Behind the halogen lamp of a scanner sits a fan that draws hot air out. This part joins the round lamp housing to the square fan, and carries the thermostat that switches the lamp off if the fan fails.

- Lamp housing, in front: 86 mm outside, 72 mm bore, M3 threads on a 79 mm circle at 30°, 150° and 270°.
- Fan, behind: 80 × 80 × 25 mm, holes 71.5 mm apart, hub 35 mm, held by M4 × 35 screws that come from the far side through a 2 mm door.
- Thermostat: 17 mm round, 11 mm high, two M3 holes 24 mm apart. It stands on the lamp's side, opens at 70 °C and must be clear of housing and fan.
- Heat: a 50 W lamp; the fan's hub should not see it directly.
- The whole unit goes through a 150 mm round hole.
- 60 a year.

The thermostat can only feel what this part conducts to it, so it is a 6 mm plate of aluminium, milled, tapped and anodised black.

Twelve 12 mm holes on a 29 mm radius let the air through: 12 × 113 = 1,360 mm². The middle stays solid out to 23 mm radius and so shades the fan's 17.5 mm hub radius.

The plate is 86 mm wide like the housing, which also covers the fan's corner holes. Those are tapped M4 right through, since the long screws arrive from the door. The screws into the housing are countersunk, so the fan lies flat.

On one side a tapered nose reaches out to 66 mm and carries the thermostat at 55 mm. That leaves 55 − 8.5 − 43 = 3.5 mm to the housing, and its screws are outside the fan's frame. The nose's corners lie at 69 mm radius, inside the 150 mm hole.

The part in FreeCAD (millimetres):

```python
"""Lamp cap. Joins lamp house and fan; its middle shades the fan's hub."""

import FreeCAD as App
import Part
from FreeCAD import Vector
from math import cos, radians, sin

PZ = Vector(0, 0, 1)
NZ = Vector(0, 0, -1)
CLEAR = {2: 2.4, 2.5: 2.9, 3: 3.4, 4: 4.5, 5: 5.5, 6: 6.6, 8: 9}  # ISO 273 clearance holes
SUNK_HEAD = 2.24  # ISO 10642 head, in diameters


def sind(angle):
    return sin(radians(angle))


def cosd(angle):
    return cos(radians(angle))


def polar(radius, angle):
    return radius * cosd(angle), radius * sind(angle)


def circle_of(radius, angles, z):
    return [Vector(*polar(radius, a), z) for a in angles]


def square_of(half_x, half_y):
    return [Vector(sx * half_x, sy * half_y, 0) for sx in (-1, 1) for sy in (-1, 1)]


FAN_PITCH = 71.5
LAMP_CAP_T = 6
LAMP_HOUSE_D = 86
LAMP_PCD = 79
LAMP_SCREW_ANGLES = (30, 150, 270)
AIR_ANGLES = range(15, 360, 30)
CAP_AIR = (12, 29)
THERMOSTAT_Y = -55
THERMOSTAT_PITCH = 24


def drilled(place, d, depth, way=NZ):
    return Part.makeCylinder(d / 2, depth, place, way)


def sunk(place, d, head, way=NZ):
    return Part.makeCone(head / 2, d / 2, (head - d) / 2, place, way)


def countersunk(place, d, depth, way=NZ):
    return [drilled(place, CLEAR[d], depth, way), sunk(place, CLEAR[d], SUNK_HEAD * d, way)]


def outline(points):
    corners = [Vector(x, y, 0) for x, y in points]
    return Part.Face(Part.makePolygon(corners + corners[:1]))


half, nose = LAMP_HOUSE_D / 2, THERMOSTAT_Y - 11
cap = outline([(half, half), (-half, half), (-half, -half), (-20, nose), (20, nose), (half, -half)]).extrude(NZ * LAMP_CAP_T)
cap = cap.makeFillet(4, [e for e in cap.Edges if e.BoundBox.ZLength > LAMP_CAP_T / 2])

holes = [drilled(p, CAP_AIR[0], LAMP_CAP_T) for p in circle_of(CAP_AIR[1], AIR_ANGLES, 0)]
for p in circle_of(LAMP_PCD / 2, LAMP_SCREW_ANGLES, -LAMP_CAP_T):
    holes += countersunk(p, 3, LAMP_CAP_T, PZ)
holes += [drilled(p, 4, LAMP_CAP_T) for p in square_of(FAN_PITCH / 2, FAN_PITCH / 2)]
holes += [drilled(Vector(s * THERMOSTAT_PITCH / 2, THERMOSTAT_Y, 0), 3, LAMP_CAP_T) for s in (-1, 1)]

result = cap.cut(holes).removeSplitter()
Part.show(result)
```
